When a robot carriage overruns its track, a roller switch on the carriage must trip and stay tripped. Design the fixed piece that lifts the roller; one serves each end of the track.

1. It is carried by the vertical flank of a welded steel box beam, 200 mm high.
2. The roller is 20 mm in diameter and 16 mm wide, and rolls along the track. Its middle runs 108 mm out from the flank. At rest its lowest point is 30 mm below the beam's top.
3. The roller is free at the end of the normal stroke. It is lifted about 5 mm soon after, is tripped by 20 mm past the stroke, and stays up until 200 mm past it.
4. The carriage arrives at up to 1 m/s.
5. Other carriage parts pass over the piece, 8.5 mm below the beam's top. The switch's own bracket hangs lower, to 15 mm below it, and runs 81 to 87 mm out from the flank.
6. Chips and coolant fall on it. 120 are needed a year.

An angle bent from 6 mm S235 does the job in one piece. Its level leaf is welded to the beam's flank and reaches out. Its upright leaf stands under the middle of the roller, and the roller's 16 mm width leaves 5 mm over on each side.

The cam is 250 mm long, with its middle 115 mm past the stroke's end. The top stands 25 mm below the beam's top, which lifts the roller 5 mm and leaves 16.5 mm under the parts that pass over it. The switch's bracket passes 18 mm to the side of the upright leaf. Its level stretch lasts until 202 mm past the stroke.

Each end slopes down 19 mm over 35 mm, about 28°, so that the roller climbs instead of hitting a step. It first touches about 13 mm past the stroke. At 20 mm it is up 3.5 mm, and the full 5 mm comes at 28 mm, so the switch must be one that trips within 3.5 mm of lift. Rounded corners lead from slope to top. Laser cutting gives this outline directly, before the single bend.

The model, in CadQuery:

```python
"""Switch cam. x = 0 is the beam's flank, y = 0 the cam's middle along the track, and z = 0 the underside of the level leaf, 80 below the beam's top."""

import cadquery as cq

CAM_T = 6
CAM_REACH = 108
CAM_L = 250
CAM_OUTLINE = [
    (CAM_L / 2, -3), (CAM_L / 2, 36), (CAM_L / 2 - 35, 55),
    (-CAM_L / 2 + 35, 55), (-CAM_L / 2, 36), (-CAM_L / 2, -3),
]  # lifts the switch's roller 3.5 by 20 past the stroke, and the full 5 from 28 to 202 past it


def bend_radius(t):
    return t if t < 6 else 1.5 * t


outside = CAM_REACH + CAM_T / 2
inside = outside - CAM_T
bend = CAM_T + bend_radius(CAM_T)

# Sheet with a true bend at its corner
folded = (
    cq.Workplane("XZ")
    .moveTo(0, 0)
    .lineTo(outside - bend, 0)
    .tangentArcPoint((outside, bend), relative=False)
    .lineTo(outside, 60)
    .lineTo(inside, 60)
    .lineTo(inside, bend)
    .tangentArcPoint((outside - bend, CAM_T), relative=False)
    .lineTo(0, CAM_T)
    .close()
    .extrude(CAM_L / 2, both=True)
)

outline = (
    cq.Workplane("YZ")
    .polyline(CAM_OUTLINE)
    .close()
    .extrude(2 * CAM_REACH)
    .edges("|X and >Z")
    .fillet(10)
)

cam = folded.intersect(outline)

result = cam
```
